Operators of an audiometer set sound levels by feel with this part, turning it click by click all day and sometimes leaning on it with 50 N.

Heights are from the panel's face, on the shaft's axis. The shaft is 6 mm with a flat at 4.5; the flat starts at a shoulder 4.25 up and ends at the tip, 14.25 up. A bought spring clip, 0.35 thick and 9 long, wraps the flatted length and grips by barbs. A collar 19 mm across and 2 high surrounds the shaft to keep fluid out, and must stay covered but untouched. Nothing else stands within 25 mm of the axis.

The top receives a bright ring, 30.2 outside, 26.6 inside and 3 high, and within it a cap 26.4 across and 2.4 high. The cap's underside is hollow, 23.4 mm wide at its mouth and 0.9 deep, and it is to be bonded there. 3,000 a year.

I mould it in ABS, hollow from below, with its parting at the base. It is 37 mm across there, 32.6 at the top and 15.5 high: a full grip for finger and thumb.

The hub's end sits 3.25 mm above the base and stops on the shaft's shoulder, which holds the base 1 mm off the panel. About 3.6 mm² bears there, so 50 N gives 14 MPa. The bore is straight for its last 3 mm, where it squeezes the clip by 0.05 mm, and opens by 0.55° below so that the core releases.

Ten flutes 0.6 mm deep give grip. They lean in by 5.5° while the side leans 8°, so they fade out about 13 mm up and still release from the mould. The hollow clears the collar by 7 mm. In the top, a 30.4 mm seat takes the ring, and a raised collar 1.5 mm high carries the cap's bond. The deck is 1.6 mm thick. The outer wall is 1.9 at the base, 1.3 in the flutes there, and thinner round the ring.

CAD program (CadQuery, mm):

```python
"""Knob. Z = 0 is its base, KNOB_GAP above the panel's face; ENCODER_Z and HUB_END are heights from that face."""

import math

import cadquery as cq

ROOT_R = 0.6
KNOB_GAP = 1
KNOB_D, KNOB_TOP_D, KNOB_H, KNOB_EDGE = 37, 32.6, 15.5, 0.8
FLUTES, FLUTE_D, FLUTE_DEPTH, FLUTE_LEAN = 10, 4, 0.6, 5.5
RING_D = 30.2
RING_H = 3
KNOB_WALL = 1.6
CAP_WALL = 1.5
HUB_D = 10
COLLAR_D = 20
GLUE_GAP = 0.2
CLIP_T = 0.35
HUB_GRIP, GRIP_L = 0.05, 3  # the bore's interference on the clip, and its straight length
SHAFT_D = 6
SHAFT_L = 20
FLAT = 4.5
FLAT_L = 10
ENCODER_Z = -5.75
HUB_END = ENCODER_Z + SHAFT_L - FLAT_L  # hub and clip stop on the flat's shoulder


def turned(*points):
    """A solid of revolution about Z from its (radius, height) profile."""
    return cq.Workplane("XZ").polyline(points).close().revolve(360, (0, 0, 0), (0, 1, 0))


def level(body, z):
    """The round edges that lie at a height."""
    return body.edges("%CIRCLE").filter(lambda e: abs(e.Center().z - z) < 0.01)


def flatted(plane, margin):
    """The section of a 6 mm shaft with a flat at 4.5, grown all round."""
    r, y = SHAFT_D / 2 + margin, FLAT - SHAFT_D / 2 + margin
    x = math.sqrt(r**2 - y**2)
    return plane.moveTo(-x, y).threePointArc((0, -r), (x, y)).close()


deck, hub_end = KNOB_H - RING_H, HUB_END - KNOB_GAP

knob = turned((0, 0), (KNOB_D / 2, 0), (KNOB_TOP_D / 2, KNOB_H), (0, KNOB_H))
knob = knob.edges(">Z").fillet(KNOB_EDGE)

# flutes run out toward the top
flute = (
    cq.Workplane("XY")
    .workplane(offset=-KNOB_H)
    .circle(FLUTE_D / 2)
    .extrude(2 * KNOB_H)
    .rotate((0, 0, 0), (0, 1, 0), -FLUTE_LEAN)
    .val()
)
flutes = (
    cq.Workplane("XY")
    .polarArray(KNOB_D / 2 - FLUTE_DEPTH + FLUTE_D / 2, 180 / FLUTES, 360, FLUTES)
    .eachpoint(lambda loc: flute.moved(loc))
)
knob = knob.cut(flutes)

cavity = cq.Workplane("XY").circle(KNOB_D / 2 - KNOB_WALL - 0.3).extrude(deck - KNOB_WALL, taper=7)
hub = turned((0, hub_end), (HUB_D / 2, hub_end), (HUB_D / 2 + 0.2, deck), (0, deck))
knob = knob.cut(cavity).union(hub)
knob = level(knob, deck - KNOB_WALL).fillet(ROOT_R)

recess = cq.Workplane("XY", origin=(0, 0, deck)).circle((RING_D + GLUE_GAP) / 2).extrude(RING_H)
# the cap is bonded on this collar
collar = turned(
    (COLLAR_D / 2 - 0.6, deck),
    (COLLAR_D / 2 + 0.6, deck),
    (COLLAR_D / 2 + 0.5, KNOB_H - CAP_WALL),
    (COLLAR_D / 2 - 0.5, KNOB_H - CAP_WALL),
)
knob = knob.cut(recess).union(collar)

margin = CLIP_T - HUB_GRIP / 2
flare = (deck - GRIP_L) * math.tan(math.radians(0.55))
grip = flatted(cq.Workplane("XY", origin=(0, 0, deck - GRIP_L)), margin).extrude(GRIP_L)
mouth = flatted(cq.Workplane("XY"), margin + flare).workplane(offset=deck - GRIP_L)
mouth = flatted(mouth, margin).loft()

result = knob.cut(grip).cut(mouth)
```
